One fork is to serve every spring eye and boom link on the sprayer: 18 on a machine, 360 a year.

Datum: the flat face that the fork is welded to, usually the side of a 40 mm square tube, which has 3 mm walls at the rear spring's upper end. All joints use an M12 bolt parallel to that face. Spring eyes are 34 mm in diameter and 44 mm wide over their sleeves. The larger boom links are 40 mm square tubes that run 20 mm past the bolt with square-cut ends; their spacers are 44.3 mm long, and they swing through 38 degrees. The bolt must be able to draw the fork in on sleeve or spacer, and parts must still go in after painting.

The highest load is 5.3 kN from a rear spring at full bump, pushing toward the welded face. At the spring's upper end it leans 16 degrees from square, along the fork's width. A front spring pushes with 5.1 kN at full bump and leans the same way, but further: 46 degrees at its upper end, where two gussets brace the fork's ears, and 60 degrees at its lower end, where the fork stands unbraced on the capped end of a 40 mm tube with 2 mm walls.

A single folded U keeps both holes in line and needs no jig to hold two loose ears. It is laser-cut from 4 mm S355 and folded with a 7.5 mm inside radius, generous enough for this grade not to crack.

The gap is 45 mm: 0.7 to 1 mm over what goes in, which paint partly fills and the bolt closes. The bolt sits 35 mm from the welded face. A link's corner swings at 28.3 mm from the bolt, and the inside of the back is 31 mm away, so it clears by about 2 mm even at the bends.

Each ear stands about 6 mm outside the tube wall below it. With 2.65 kN an ear pushing square, that bends the 36 mm wide back to about 165 MPa. Sheet of 3 mm would see about 270. The lean at the spring's upper end adds 0.72 kN an ear sideways, 35 mm from the face, and loads one edge of the back about 2.5 times as hard, to 420 MPa. The skin there yields a little at 355, but flat sheet folds only at one and a half times that, about 530, so the fork holds there with a fifth in hand. Sheet of 3 mm would see about 690 at that edge, and fold.

At the front spring's lower end the fork as drawn is too weak. The lean puts 2.2 kN an ear sideways and leaves 1.3 kN square, which loads one edge of the back to about 800 MPa, well past 530. Two 6 mm gussets must be added there, lapped on the sides of the tube and welded up the edges of the ears toward which the spring pushes. Where they stand 25 mm wide beside the ears, they see about 125 MPa.

The holes are 12.5 mm. The ears reach 18 mm past the bolt's centre, with corners rounded to 15 mm.

The model, in CadQuery:

```python
"""Clevis."""

import cadquery as cq

CLEVIS_GAP = 45
CLEVIS_T = 4
CLEVIS_BEND = 7.5  # inside radius for S355, folded across the grain
METRIC = {3: (0.5, 3.4, 5.5, 2, 4), 4: (0.7, 4.5, 7, 2.8, 5), 5: (0.8, 5.5, 8, 3.5, 6.2), 6: (1, 6.6, 10, 4, 7), 8: (1.25, 9, 13, 5.3, 9.2),
          10: (1.5, 11, 16, 6.4, 11.4), 12: (1.75, 12.5, 18, 7.5, 14.4), 16: (2, 16.5, 24, 10, 19.6), 20: (1.5, 21, 30, 12.5, 24)}
CLEAR = {d: row[1] for d, row in METRIC.items()}


def clevis(gap, t, radius, width, reach, d):
    """A U with its back on x = 0 and its pin along y at x = reach."""
    tip = reach + width / 2
    inside = (
        cq.Workplane("XY", origin=(t, 0, 0))
        .box(tip, gap, width, centered=(False, True, True))
        .edges("|Z and <X")
        .fillet(radius)
    )
    pin = cq.Workplane("XZ", origin=(reach, 0, 0)).circle(d / 2).extrude(gap, both=True)
    return (
        cq.Workplane("XY")
        .box(tip, gap + 2 * t, width, centered=(False, True, True))
        .edges("|Z and <X")
        .fillet(radius + t)
        .cut(inside)
        .edges("|Y and >X")
        .fillet(width / 2 - 3)
        .cut(pin)
    )


CLEVIS_REACH = 35

result = clevis(CLEVIS_GAP, CLEVIS_T, CLEVIS_BEND, 36, CLEVIS_REACH, CLEAR[12])
```
